The lead screw of a wafer lift turns in a 19 mm bearing, and this part holds the bearing's outer ring down in its bulkhead against an upward pull of 130 N in work and 750 N when the lift stalls on its lower buffer. It lies in a recess 38.6 mm across and 4.6 mm deep, whose floor has three M3 threads on a 26 mm circle and from which the outer ring stands 0.6 mm proud; the inner ring, 12.8 mm across, and the screw's 12 mm collar turn freely in the middle. At the lowest point of an overrun, the washers under a nut's flange stop 0.7 mm above the bulkhead's top, and its three screw heads, 5.5 mm across on a 28 mm circle midway between the threads, dip 2.3 mm below that top and must also be reached by a key from underneath. Make 200 a year.

To clamp the bearing, the part must press on the outer ring alone. It is a ring of stainless 304, cut by laser, 38 mm across with a 17 mm bore. The bore leaves a 1 mm wide contact on the 19 mm outer ring and 2.1 mm round the inner one.

It is 4 mm thick. Resting on a ring that stands 0.6 mm proud, it comes flush with the bulkhead; anything thicker would eat into the 0.7 mm under the nut's washers. The 0.6 mm gap below it makes sure that the screws pull on the bearing and not on the recess floor.

Three countersunk M3 screws keep the top flat. At 0.5 N·m each gives about 0.5 / (0.2 x 0.003) = 830 N, so 2.5 kN in all holds the bearing against 750 N.

Between them, three 6.5 mm holes let the nut's screw heads dip in with 0.5 mm all round, and let the key through.

The model, in CadQuery:

```python
"""Bearing retainer."""

import cadquery as cq

SHOULDER_BORE = 17
RETAINER_D, RETAINER_T, RETAINER_CIRCLE = 38, 4, 26  # flush with the bulkhead
NUT_HEAD_ROOM = 6.5
NUT_CIRCLE = 28
CLEAR = {3: 3.4, 4: 4.5}
COUNTERSINK_D = 6.7

retainer = (
    cq.Workplane("XY")
    .circle(RETAINER_D / 2)
    .circle(SHOULDER_BORE / 2)
    .extrude(RETAINER_T)
    .faces(">Z")
    .workplane()
    .polarArray(RETAINER_CIRCLE / 2, 0, 360, 3)
    .cskHole(CLEAR[3], COUNTERSINK_D, 90)
    .faces(">Z")
    .workplane()
    .polarArray(NUT_CIRCLE / 2, 60, 360, 3)
    .hole(NUT_HEAD_ROOM)
)

result = retainer
```
